The mop of a floor robot slides in with its own water; this vessel is its body. Datum: the robot's centre on the floor, x left, y back, z up, in mm.

- 150 ml of water; 200,000 a year.
- Room: x ±125, y from 70 to a radius of 169, z below 41, less a block x ±98 to y 97, tapering to ±70 at y 122, and hangers at x ±54–66 to y 127 and x ±98–101 from y 73 to 93.
- Lid at z 38.5; carrier plate at z 9.7, screwed at (±111, 108.5) and (±46, 148).
- Below, a dry bay 49 x 22 for a motor 15.1 high, centred on (0.5, 143.2), turned 19.5°, sealed by foam 2 wide, 1 thick.
- Valve, 6 across, through the front at x 112, z 17.
- Cell on z 16 at (92, 122), turned -42°, two 2 mm pins down, 8 apart, into sockets 3 across that stand up to z 13.2.
- Moving screw heads below, sweeping 9.5 and reaching z 11.7, at (±112.8, 91), (±46, 134).
- Two moving guide pins below, 3 across, ending at z 9.7, at (-16, 162.8) and (-28.2, 158.5); they travel 1 each way, across the bay.

Water above and a motor below call for one wall without joints between them. The tank is therefore a single ABS moulding, open at the top, to which an ABS lid can be welded. Its outer walls are 2.2 mm thick with 0.5 degrees of draft; those of the dry bay are 1.6 mm, with 0.6 degrees.

It fills the crescent that the robot leaves free and steps back round the hangers. From z 9.7 to 38.5 it holds about 0.2 litre after the bay is taken off.

The dry bay is a box pushed up from below. Two ribs in its roof hold the motor down on the carrier. A seat 0.7 mm deep round its mouth takes the 1 mm foam, which is squeezed by 0.3 mm. The cell stands on a hollow block, so its pins come out below the water. Shallow wells clear the moving screw heads and guide pins, and blind bosses take the carrier's screws without piercing the floor. Only the valve's hole needs a side pin in the mould.

The part in CadQuery (millimetres):

```python
"""Tank."""

import math
import cadquery as cq

THIN = 2
DRAFT = 0.6
SMALL_PILOT = 1.75
SMALL_BOSS = 4.6
SEAT_X = 125
SEAT_FRONT = 70
TONGUE_X, TONGUE_BACK = 98, 122
TANK_FOOT, TANK_RIM, TANK_WALL, TANK_R = 9.7, 38.5, 2.2, 168.4
TANK_LEDGE = (54, 66, 127)
VALVE = (112, 17)  # x and height
CELL_AT, CELL_TURN, CELL_PITCH, CELL_Z = (92, 122), -42, 8, 16  # the electrolysis cell plugs into two sockets on the carrier
SPLIT_AT = (-14.1, 138)
SPLIT_TURN = 19.5
PLATE_POSTS, CARRIER_SCREWS = [(112.8, 91), (46, 134)], [(111, 108.5), (46, 148)]  # places of the moving screw heads below, and of the carrier's screws
PLATE_PINS = [(6.5, -58), (6.5, 24)]
PLATE_PIN_D = 3
GASKET_W = 2
GASKET_SEAT = 0.7
THROW = 1
MOP_MOTOR_U = 9
MOP_MOTOR_FLATS = 15.1


def both(*points):
    """The points and their mirror images on the right side."""
    return [(side * x, y) for x, y in points for side in (1, -1)]


def tile(length, width, radius):
    return cq.Sketch().rect(length, width).vertices().fillet(radius).reset()


def tongue(grow=0):
    x, y = TONGUE_X + 3.2 - grow, 96 - 0.45 * grow
    x_back, y_back = 70.9 - 0.4 * grow, TONGUE_BACK + 0.8 - grow
    front = SEAT_FRONT - 10
    return (
        cq.Sketch()
        .polygon([(x, front), (x, y), (x_back, y_back), (-x_back, y_back), (-x, y), (-x, front), (x, front)])
        .vertices(">>Y[1]")
        .fillet(12 - grow)
        .reset()
        .vertices(">Y")
        .fillet(20 - grow)
        .reset()
    )


def tank_block(depth, grow=0):
    """Under its lid: the wall steps back from the two hangers at x ±54–66."""
    rim = cq.Workplane("XY", origin=(0, 0, TANK_RIM))
    front, rear = SEAT_FRONT + 0.6 - grow, 200 + grow
    seat = (
        rim.center(0, (front + rear) / 2)
        .rect(2 * (SEAT_X - 0.7 + grow), rear - front)
        .extrude(-depth, taper=0.5)
    )
    x0, x1, back = TANK_LEDGE
    y0, y1 = TONGUE_BACK - 12, back + 0.6
    ledge = (
        rim.center((x0 + x1) / 2, (y0 + y1) / 2)
        .placeSketch(tile(x1 - x0 + 1.6 - 2 * grow, y1 - y0 - 2 * grow, 1 - grow))
        .extrude(-depth, taper=-0.5)
    )
    return (
        rim.circle(TANK_R + grow)
        .extrude(-depth, taper=0.5)
        .intersect(seat)
        .cut(rim.placeSketch(tongue(grow)).extrude(-depth, taper=-0.5))
        .cut(ledge)
        .cut(ledge.mirror("YZ"))
    )


foot = cq.Workplane("XY", origin=(0, 0, TANK_FOOT))
split = cq.Workplane("XY", origin=(*SPLIT_AT, TANK_FOOT)).transformed(rotate=(0, 0, SPLIT_TURN))  # x along the dry bay and its motor, y across them
cell = cq.Workplane("XY", origin=(*CELL_AT, TANK_FOOT)).transformed(rotate=(0, 0, CELL_TURN))


def dry_chamber(height, grow=0, draft=0):
    u0, u1 = -9, MOP_MOTOR_U + 31
    return (
        split.center((u0 + u1) / 2, 0)
        .placeSketch(tile(u1 - u0 + 2 * grow, 22 + 2 * grow, 3 + grow))
        .extrude(height, taper=draft)
    )


def cored(mouth, floor, pilot):
    """Hole for a thread-forming screw, drafted and with a lead-in."""
    radius, narrow = pilot / 2, pilot / 2 - (floor - mouth) * math.tan(math.radians(DRAFT))
    return (
        cq.Workplane("XZ")
        .polyline([(0, mouth), (radius + 0.3, mouth), (radius, mouth + 0.3), (narrow, floor), (0, floor)])
        .close()
        .revolve(360, (0, 0), (0, 1))
    )


posts, screws = both(*PLATE_POSTS), both(*CARRIER_SCREWS)
motor_top = TANK_FOOT + MOP_MOTOR_FLATS
ceiling = motor_top + 2 - TANK_FOOT

tank = tank_block(TANK_RIM - TANK_FOOT).cut(tank_block(TANK_RIM - TANK_FOOT - TANK_WALL, -TANK_WALL))
tank = (
    tank.union(dry_chamber(ceiling + 1.6, 1.6, DRAFT))
    .union(foot.pushPoints(posts).circle(14.6 / 2).extrude(4.8, taper=DRAFT))
    .union(cell.placeSketch(tile(18.6, 10.6, 3.6)).extrude(CELL_Z - TANK_FOOT, taper=DRAFT))
    .union(
        cq.Workplane("XY", origin=(0, 0, TANK_FOOT + 7))
        .pushPoints(screws)
        .circle((SMALL_BOSS + 0.4) / 2)
        .extrude(-7, taper=-DRAFT)
    )
)

tank = tank.cut(dry_chamber(ceiling, 0, DRAFT))
tank = tank.union(
    split.transformed(offset=(0, 0, MOP_MOTOR_FLATS))
    .pushPoints([(u + 0.7, 0) for u in (MOP_MOTOR_U + 4, MOP_MOTOR_U + 16)])
    .rect(1.4, 14)
    .extrude(2)
)  # hold the motor down
tank = tank.cut(dry_chamber(GASKET_SEAT, GASKET_W + 0.1))

pin_u, pin_v = PLATE_PINS[1]
tank = (
    tank.cut(
        split.pushPoints([(pin_u, pin_v), (-pin_u, pin_v)])
        .placeSketch(tile(PLATE_PIN_D + 1, PLATE_PIN_D + 2 * THROW + 1, 1.5))
        .extrude(0.4)
    )
    .cut(foot.pushPoints(posts).circle(11.6 / 2).extrude(3))
    .cut(cell.placeSketch(tile(15, 7, 2)).extrude(CELL_Z - THIN - TANK_FOOT, taper=DRAFT))
    .cut(cell.pushPoints([(CELL_PITCH / 2, 0), (-CELL_PITCH / 2, 0)]).circle(1).extrude(CELL_Z - TANK_FOOT))
)

pilot_hole = cored(TANK_FOOT, TANK_FOOT + 5.5, SMALL_PILOT)
for x, y in screws:
    tank = tank.cut(pilot_hole.translate((x, y, 0)))

valve_hole = (
    cq.Workplane("XZ", origin=(0, SEAT_FRONT + TANK_WALL + 1, 0))
    .moveTo(*VALVE)
    .circle(6.06 / 2)
    .extrude(TANK_WALL + 3)
)
tank = tank.cut(valve_hole)

result = tank
```
